- Job: stands in the middle of an underwater vehicle's frame and joins the front of its pressure hull to a cross member below.
- Below: a flat-topped aluminium box section, 40 mm wide. Its top is the datum, z = 0.
- Above: the back of a curved aluminium saddle, 80 mm long, with a radius of 107 mm about the hull's axis. Its lowest line is at z = 172.5.
- Both neighbours are weldable and belong to the same welded frame.
- Two stainless straps, 20 x 1 mm, clamp the saddle to the hull once the frame is welded. They pass under the saddle's back, centred 24 mm fore and aft of its middle, where this part stands.
- Load: the crane lifts the hull and the frame hangs from it. If the front takes a 3 g jerk alone, the pull is 2.2 kN along the axis.
- Sea water down to 500 m, then drying on deck, several times a day.
- Six a year.

A straight pull of 2.2 kN between two weldable faces needs no more than a piece of tube. I take 6061-T6, 32 x 2 mm, sawn square to 172.5 mm. On the 40 mm box section it leaves 4 mm on each side for the weld.

The top needs no coping. Across 32 mm, the saddle's back curves away by only 16² / (2 x 107) = 1.2 mm, which the weld fills.

Centred 24 mm from the tube's axis, the straps don't clear it. Their inner edges lie 24 - 10 = 14 mm from the axis and the tube reaches out to 16 mm, so each strap runs 2 mm into it, and into the weld as well. A tube that leaves 4 mm for the weld there is only 20 mm wide, and pulls on the middle of the box section's top instead of close to its side walls. So I keep the 32 mm and ask the straps' designer to centre both straps 30 mm from the axis: they then end flush with the saddle and leave 4 mm for the weld.

A closed tube would need pressure-tight welds at both ends, one of them over the 1.2 mm gap under the saddle. So the tube floods: a 6 mm hole goes through both walls 24 mm from each end, and it fills by itself and drains down to the lower hole.

The holes make the weakest section: 188 - 24 = 164 mm², so 2.2 kN gives 13 MPa. That is low even for metal softened by welding. The frame is painted after welding.

The part in CadQuery (millimetres):

```python
"""Pedestal."""

import cadquery as cq

HULL_Z = 308
HULL_D = 204
TUBE_D = 32
TUBE_WALL = 2
SILL_H = 25
SKID_Z = TUBE_D / 2
SILL_TOP = SKID_Z + SILL_H / 2
SADDLE_T = 5
BEAM_Z = HULL_Z - HULL_D / 2 - SADDLE_T - TUBE_D / 2
PEDESTAL_L = BEAM_Z + TUBE_D / 2 - SILL_TOP
PEDESTAL_HOLES = [(0, z) for z in (24, PEDESTAL_L - 24)]  # cross holes near both ends, through which the tubes flood

piece = (
    cq.Workplane("XY")
    .circle(TUBE_D / 2)
    .circle(TUBE_D / 2 - TUBE_WALL)
    .extrude(PEDESTAL_L)
)
drills = cq.Workplane("XZ").pushPoints(PEDESTAL_HOLES).circle(6 / 2).extrude(TUBE_D, both=True)

result = piece.cut(drills)
```
